A soil probe on a thin rod is pushed down through a rig's foot and drawn home into it. This part joins the foot's plate to the flange above. Heights are from the foot's sole.

- Foot plate's top at 10, flange's underside at 347. Screw holes in the flange leave 104 mm free across the middle.
- A guide tube, 35 outside, stands on the axis in a mouthpiece, 52 outside, whose top is at 32.
- Soil drops from the guide tube's outlets at 280, 307 and 334, on its left and rear. It must get out, and a wash hose must get in. Plates of the rig's frame stand 80 behind the axis and 90 to its left, above heights of 242 and 285.
- A proximity sensor, M12x1, looks at the axis from the rear at 215, through a 14 mm hole in the guide tube.
- Four gussets at 45° to these directions take side loads.
- Compression: up to 22 kN when a stuck rod is pulled.

Build rate: 4 a year.

Drawn tube is the natural stock: S355, 70 outside with a 5 mm wall, sawn to 337. Round the 35 mm guide tube it leaves a gap of 12.5 mm for soil to fall through, and it stays well inside the flange's screws.

Four holes of 25 mm face left and rear, between the gussets. Two lie at a height of 47. Their lower edges are 2.5 above the mouthpiece, so little soil stays on top of it. But they don't empty the ring round the mouthpiece, 4 wide and 22 deep: alone, they would leave some 17 cm³ of soil and wash water in it. So the tube's lower end has a notch under each of these two, 8 wide and 10 high, cut before the tube is welded on. The weld leaves both notches open, and the ring drains right down to the plate. The other two lie at 320, beside the guide tube's outlets, where a hose flushes both tubes at once. The frame leaves 45 mm behind the tube and 55 to its left, so the hose comes from below and needs a bent nozzle.

The wall's section is 1,021 mm², and a pair of holes takes about a quarter of it, the two notches only 8%. The tube alone would carry a centred 22 kN with some 29 MPa on average. Both holes lie to one side, so the load runs 7.5 mm off the centre of what is left, and the wall between them takes some 48 MPa. That is far below the steel's 355, before the gussets help.

The sensor screws into an M12x1 thread in the rear wall at 215, so it needs no bracket. Paint goes on after welding.

The model, in FreeCAD:

```python
"""Foot tube. What falls from the guide tube's outlets leaves by the lower holes; a hose flushes both tubes through the upper ones.
Notches in its lower end drain the ring round the mouthpiece.
z = 0 is the tube's lower end, 10 above the foot's sole. The heights among the constants are the whole rig's, in which the sole lies at FOOT_Z."""

import FreeCAD as App
import Part
from FreeCAD import Vector

LEFT = Vector(-1, 0, 0)
BACK = Vector(0, 1, 0)
DECK_Z = 522
CROSS_T = 10
FOOT_Z = 150
FOOT_T = 10
FOOT_TUBE = 70
FOOT_FLANGE_T = 15
FOOT_TOP = DECK_Z - CROSS_T - FOOT_FLANGE_T
HOME_Z = 365
SOIL_WAYS = (LEFT, BACK)
FOOT_OUTLETS = (197, 470)
FOOT_OUTLET_D = 25
NOTCH_W = 8
NOTCH_H = 10


def barrel(start, axis, d, length):
    return Part.makeCylinder(d / 2, length, start, axis)


def ring(bore, d, length):
    return Part.makeCylinder(d / 2, length).cut(Part.makeCylinder(bore / 2, length))


FOOT_TUBE_Z = FOOT_Z + FOOT_T

part = ring(FOOT_TUBE - 10, FOOT_TUBE, FOOT_TOP - FOOT_TUBE_Z)
part = part.cut(barrel(Vector(0, 0, HOME_Z - FOOT_TUBE_Z), BACK, 12, FOOT_TUBE))
for z in FOOT_OUTLETS:
    for way in SOIL_WAYS:
        part = part.cut(barrel(Vector(0, 0, z - FOOT_TUBE_Z), way, FOOT_OUTLET_D, FOOT_TUBE))

# drain notches, which the weld leaves open
notch = Part.makeBox(FOOT_TUBE, NOTCH_W, 2 * NOTCH_H, Vector(0, -NOTCH_W / 2, -NOTCH_H))
for way in SOIL_WAYS:
    turn = App.Placement(Vector(0, 0, 0), App.Rotation(Vector(1, 0, 0), way))
    part = part.cut(notch.transformed(turn.toMatrix()))

result = part
Part.show(result)
```
